- Pushes a robot vacuum's drawer out far enough to grip when its latch is released.
- Datum: the first of two ST2.2 screws in a flat vertical plate; the second is 7.5 mm to the right.
- Room on the plate: 6 mm to the left, 81 mm to the right, 6.4 mm below and 7.7 mm above the screws' line.
- With the drawer shut, its flat plastic front stands 2.35 mm from the plate. The spring must then push with about 9 N.
- It must still press after 10 mm of travel.
- The drawer's front slides and tilts a little against it and must not be scratched.
- It stays pressed for months, near damp air.
- 150,000 a year.

Only 2.35 mm of depth is left when shut, which gives a coil hardly any room. A leaf lies flat and still reaches far. I blank it from hard 301 strip, 12 x 0.5 mm, and form it on a multi-slide; it needs no plating.

A straight root, 15 mm long, takes both screws. From there the leaf is evenly bowed over about 57 mm. Free, its tip stands 20 mm out, so it presses well past the 10 mm asked. Shut, it lies back along the plate, which limits the bending to straightening the bow. That takes a bow of about 38 degrees, or 0.66 rad over 57 mm: a curvature of 0.0116 per mm, and 193,000 × 0.25 × 0.0116 gives about 560 MPa, well below the yield of hard strip.

The end is turned back by 40 degrees round a 2 mm radius, so a smooth crest rubs on the drawer. The 9 N is to be tested.

CAD program (CadQuery, mm):

```python
"""Ejector spring. An evenly bowed leaf, drawn as the shut drawer flattens it. Free, its rounded tip stands 20 mm out; it presses with 9 N.
The origin lies on the plate at the leaf's left end, 3.5 mm to the left of the first screw; y runs to the right along the leaf, z out toward the drawer, and x down."""

from math import cos, radians, sin
import cadquery as cq

CLEAR = 2.5
EJECTOR_W = 12
EJECTOR_T = 0.5
EJECTOR_LEGS = (15, 1.5, 1.5)
EJECTOR_BENDS = (3.6, -40)
EJECTOR_HOLES = (3.5, 11)


def polar(r, angle, about=(0, 0)):
    return about[0] + r * cos(radians(angle)), about[1] + r * sin(radians(angle))


EJECTOR_BEND_RS = (900, 4 * EJECTOR_T)  # bow, tip


def bent_strip(legs, bends, t, bend_rs):
    """The side view of a strip that starts along +y on z = 0; positive bends turn it up."""
    at, way = (0, 0), 0
    lower, upper = [at], [(0, t)]
    for leg, bend, r in zip(legs, (*bends, 0), (*bend_rs, 0)):
        at = polar(leg, way, at)
        lower.append(at)
        upper.append(polar(t, way + 90, at))
        if bend:
            radii, out = ((r + t, r), way - 90) if bend > 0 else ((r, r + t), way + 90)
            centre = polar(radii[0], out + 180, at)
            for f in (0.5, 1):
                lower.append(polar(radii[0], out + bend * f, centre))
                upper.append(polar(radii[1], out + bend * f, centre))
            at, way = lower[-1], way + bend

    # out along the lower side, back along the upper; legs and bends alternate
    outline = cq.Workplane("YZ").moveTo(*upper[0])
    for side in (lower, upper[::-1]):
        outline = outline.lineTo(*side[0]).lineTo(*side[1])
        for i in range(2, len(side), 3):
            outline = outline.threePointArc(side[i], side[i + 1]).lineTo(*side[i + 2])
    return outline.close()


holes = (
    cq.Workplane("XY")
    .pushPoints([(0, y) for y in EJECTOR_HOLES])
    .circle(CLEAR / 2)
    .extrude(EJECTOR_T)
)

result = (
    bent_strip(EJECTOR_LEGS, EJECTOR_BENDS, EJECTOR_T, EJECTOR_BEND_RS)
    .extrude(EJECTOR_W / 2, both=True)
    .cut(holes)
)
```
